A removable dirty-water tank plugs against a round tube at two places: air leaves it through one, and dirty water enters it through the other. One part is to seal both.

- Datum: the tube's axis, and the centre of the lower port. The tube is 48 mm across. The upper port is 47 mm higher, on the same side.
- The tube's holes are 25 mm (lower, air) and 22 mm (upper, water).
- The tank has two round stubs, 22.5 mm across at the root and 22.3 mm near the tip, with a bevelled end of 20.2 mm. Seated, they end 24.5 mm from the tube's axis, and the tank's face is at 30.5 mm.
- Suction is up to 15 kPa.
- The tank comes off several times a day, almost square to the tube, and the part stays on the tube. Going back, the tank rocks on its front foot, so the stubs' ends meet the part about 1 mm high.
- Dirty water with detergent. 12,000 a year.

The tube is round and the tank's face is flat, so the seal is a saddle: hollowed to 48.06 mm behind, flat in front. Made in one piece, it fixes the two bores 47 mm apart. It is pressed in EPDM and set on the tube with sealant, so it stays there when the tank is pulled away. EPDM takes sealant badly, so the hollow is first roughened and coated with a primer for EPDM.

Both bores are 20.6 mm, and the rubber grips the stubs' 22.3 to 22.5 mm with about 0.9 mm a side. Plain bores would not let the stubs enter freely: the stubs' bevelled ends, 20.2 mm, would have only 0.2 mm a side and come about 1 mm high, so they would catch the bores' upper rims by 0.8 mm. Each bore therefore has a bevel of 1.5 mm at 45° round its front mouth, which opens it to 23.6 mm and leaves 3 mm of full grip. That gives the ends 1.7 mm a side, so they clear the upper rims by 0.7 mm, and the bevels lead them down into the bores. The seal works round the stubs, so it does not depend on how hard the tank is pushed back.

The front face is 30.4 mm from the tube's axis, 0.1 mm short of the tank, so the rubber does not hold the tank off its latch. At 32 × 79 mm, with rounded ends, the saddle leaves 5.7 mm of rubber beside each bore, and 4.2 mm beside its bevelled mouth. It is 6.4 mm thick over the tube's crown.

The part in CadQuery (millimetres):

```python
"""Port seal."""

import cadquery as cq

TUBE_D = 48
AIR_Z = 645
INLET_Z = 692
PORT_D = 25
PORT_SEAL_Y = -30.4


def make_port_seal():
    """A saddle on the tube, into which both stubs of the dirty-water tank plug. The tube's axis is z, the lower port's centre lies at z = 645, and the tank is toward -y."""
    tube = cq.Workplane("XY", origin=(0, 0, 600)).circle((TUBE_D + 0.06) / 2).extrude(150)
    return (
        cq.Workplane("XZ", origin=(0, PORT_SEAL_Y, 0))
        .moveTo(0, (AIR_Z + INLET_Z) / 2)
        .rect(32, INLET_Z - AIR_Z + 32)
        .extrude(PORT_SEAL_Y + 14)
        .edges("|Y")
        .fillet(14)
        .cut(tube)
        .pushPoints([(0, z) for z in (AIR_Z, INLET_Z)])
        .cskHole(PORT_D - 4.4, PORT_D - 1.4, 90)  # bevels, 1.5 deep, that lead the stubs in
    )


result = make_port_seal()
```
